Design the support for a depth camera that looks out through the front panel of a mobile robot.

- The camera weighs 75 g. Its flat back stands upright, with two M3 threads 45 mm apart, level, 117 mm above the robot's floor plate. The threads are 6 mm deep.
- Its lead leaves from the middle of the back.
- The floor plate has two M4 threads, 50 mm apart, 43 mm behind the camera's back and centred on it.
- The picture must not shake while driving: the first natural frequency should be above 40 Hz.
- Dry, dusty interior.
- 50 a year.

An upright plate with a foot bent backward joins the two screw patterns in one piece. At 50 a year that is a laser-cut blank and one bend, in 5052 aluminium, which bends well and needs no paint indoors.

The shake limit sets the gauge. At 72 mm wide and 3 mm thick, with the foot's bending counted in, the camera end gives about 10 N/mm. With the camera and part of the plate, some 92 g, that is about 50 Hz. Sheet of half the gauge would fall to about 20 Hz.

The bend has a 6 mm outside radius. The upright ends 12 mm above the camera's axis. Two 3.4 mm holes take the camera's screws, a 12 mm hole between them passes the lead, and two 4.5 mm holes in the foot leave a little room to square the camera to its window.

The part in CadQuery (millimetres):

```python
"""Camera bracket, drawn half a turn about Z from where it stands in the robot, whose front is at -X: the origin is on the ground under the robot's middle, the floor plate's top is at z = 28,
and the camera looks toward +X, with its back at x = 575."""

import cadquery as cq

CLEAR = {2: 2.4, 3: 3.4, 4: 4.5, 5: 5.5, 6: 6.6, 8: 9, 10: 11, 12: 12.5}
HALF_L = 600
FLOOR_Z, FLOOR_T = 24, 4
FLOOR_TOP = FLOOR_Z + FLOOR_T
CAMERA, CAMERA_Z, CAMERA_FOOT_X = (96, 27, 26), 145, 548

t, bend, back = 3, 6, HALF_L + 1 - CAMERA[2]

bracket = (
    cq.Workplane("XZ")
    .moveTo(CAMERA_FOOT_X - 26, FLOOR_TOP)
    .lineTo(back - bend, FLOOR_TOP)
    .threePointArc(
        (back - bend + bend * 0.5**0.5, FLOOR_TOP + bend - bend * 0.5**0.5),
        (back, FLOOR_TOP + bend),
    )
    .lineTo(back, CAMERA_Z + 12)
    .lineTo(back - t, CAMERA_Z + 12)
    .lineTo(back - t, FLOOR_TOP + bend)
    .threePointArc(
        (back - bend + (bend - t) * 0.5**0.5, FLOOR_TOP + bend - (bend - t) * 0.5**0.5),
        (back - bend, FLOOR_TOP + t),
    )
    .lineTo(CAMERA_FOOT_X - 26, FLOOR_TOP + t)
    .close()
    .extrude(36, both=True)
)

foot = cq.Workplane("XY", origin=(CAMERA_FOOT_X - 16, 0, FLOOR_TOP + t))
bracket = bracket.copyWorkplane(foot).pushPoints([(0, -25), (0, 25)]).hole(CLEAR[4], t)

camera_back = cq.Workplane("YZ", origin=(back, 0, CAMERA_Z))
bracket = bracket.copyWorkplane(camera_back).pushPoints([(-22.5, 0), (22.5, 0)]).hole(CLEAR[3], t)
bracket = bracket.copyWorkplane(camera_back).pushPoints([(0, 0)]).hole(12, t)

result = bracket
```
